Brass contact fingers slowly lose their grip on a plug's pin. A spring round them has to keep up the force in an industrial socket.

- It seats round four brass fingers: 6.2 mm diameter, groove 4.2 mm long.
- It goes on from the front over a 6.5 mm crest and must then stay in the groove.
- The fingers behind the groove are 6.8 mm across. The chamber round them narrows to 8.2 mm.
- A pin spreads each finger by 0.2 mm, thousands of times.
- It must press inward even with no pin in.
- Damp air, -25 to +50 °C plus the contact's own warmth.
- Four to a socket, 200,000 a year.

At 200,000 a year a strip part, blanked and wrapped, is the natural choice. Stainless 301 keeps its spring and does not rust in damp air.

The ring is 4 mm wide, which leaves 0.2 mm in the groove. At 0.3 mm thick it finishes at 6.8 mm, flush with the fingers, and so takes no extra room in the chamber. It wraps 320°; the 40° gap lets it open over the crest and follow the fingers.

The shape is the seated one. Free, it is wrapped 8° tighter, so it always presses inward. From that state to a pin fully in, its mean radius goes from 3.17 to 3.45 mm. The strain is 0.15 × (1/3.17 - 1/3.45) = 0.38%, or about 730 MPa, which hard-rolled 301 can take.

The model, in OpenSCAD:

```openscad
// Phase spring ring.

$fn = 96;

PHASE_PIN = 5;
FINGER_OVER = 1.8;
CLIP_T = 0.3;
CLIP_W = 4;
CLIP_ARC = 320;

module ring() {
    rotate([0, 0, -90 - CLIP_ARC / 2])
        rotate_extrude(angle = CLIP_ARC)
            translate([(PHASE_PIN + FINGER_OVER) / 2 - CLIP_T, -CLIP_W / 2])
                square([CLIP_T, CLIP_W]);
}

ring();
```
